Twelve stator coils of a servo motor must be joined into three phases in star, each with four coils in series (two neighbours and the two opposite), for 3 A continuous and 10 A peak from a 400 or 480 V drive. Seen from the rear, with teeth every 30° from 0°, each tooth offers two 0.8 mm square pins, 42 mm out along its centreline and 3.5 mm to either side, ending 18 mm behind the stack, and a rest at 40.8 mm radius, 15 mm behind the stack; three AWG20 leads leave rearward at 42 mm radius and 45°, 75° and 105°. The part, 20,000 a year, enters with the stator through a 90.5 mm bore, then sits inside an earthed 93 mm groove with the next part 25 mm behind the stack, lets a 59.4 mm rotor pass through its middle, and works in a housing that may exceed 100 °C.

There are 24 coil pins and three leads to join, all at nearly the same radius. A circuit board does this in one piece, with every link already in its place, where loose wires would have to be sorted by hand. It is FR4 with four copper layers, so the series links and the star can cross.

The outside is 87.8 mm. That passes the 90.5 mm bore with 1.35 mm all round, yet leaves 1 mm of board beyond the pin holes. In the groove, the edge of a pin hole is 3.7 mm from earthed metal. The 62 mm bore clears the rotor by 1.3 mm a side, and a band 12.9 mm wide remains for the tracks.

All 27 holes are 1.4 mm: a pin measures 1.13 mm across its corners, and a stripped AWG20 lead about 1 mm. The lead holes lie midway between teeth, 7.5 mm from the nearest pins. At 1.6 mm thick, the board lets the pins stand out 1.4 mm for the solder.

The model, in build123d:

```python
"""Connection ring. The circuit board that joins the coils in star.

z = 0 is its front face, on the rests 15 mm behind the stack; Z points to the rear.
"""

from build123d import *

TEETH = 12
TERMINAL_X = 42
TERMINAL_Y = 3.5
BOARD_D = 87.8
BOARD_BORE = 62
BOARD_T = 1.6
BOARD_HOLE = 1.4
LEAD_ANGLES = {"U": 45, "V": 75, "W": 105}
ON_FLOOR = (Align.CENTER, Align.CENTER, Align.MIN)


def polar(radius, angle, z=0):
    return Vector(radius, 0, z).rotate(Axis.Z, angle)


TERMINALS = [(TERMINAL_X, -TERMINAL_Y), (TERMINAL_X, TERMINAL_Y)]
COIL_PADS = [Vector(at).rotate(Axis.Z, 360 / TEETH * k) for k in range(TEETH) for at in TERMINALS]
LEAD_PADS = {phase: polar(TERMINAL_X, angle) for phase, angle in LEAD_ANGLES.items()}


def ring(outside, bore, height):
    with BuildPart() as solid:
        Cylinder(outside / 2, height, align=ON_FLOOR)
        Hole(bore / 2)
    return solid.part


with BuildPart() as board:
    add(ring(BOARD_D, BOARD_BORE, BOARD_T))
    with Locations(*COIL_PADS, *LEAD_PADS.values()):
        Hole(BOARD_HOLE / 2)

result = board.part
```
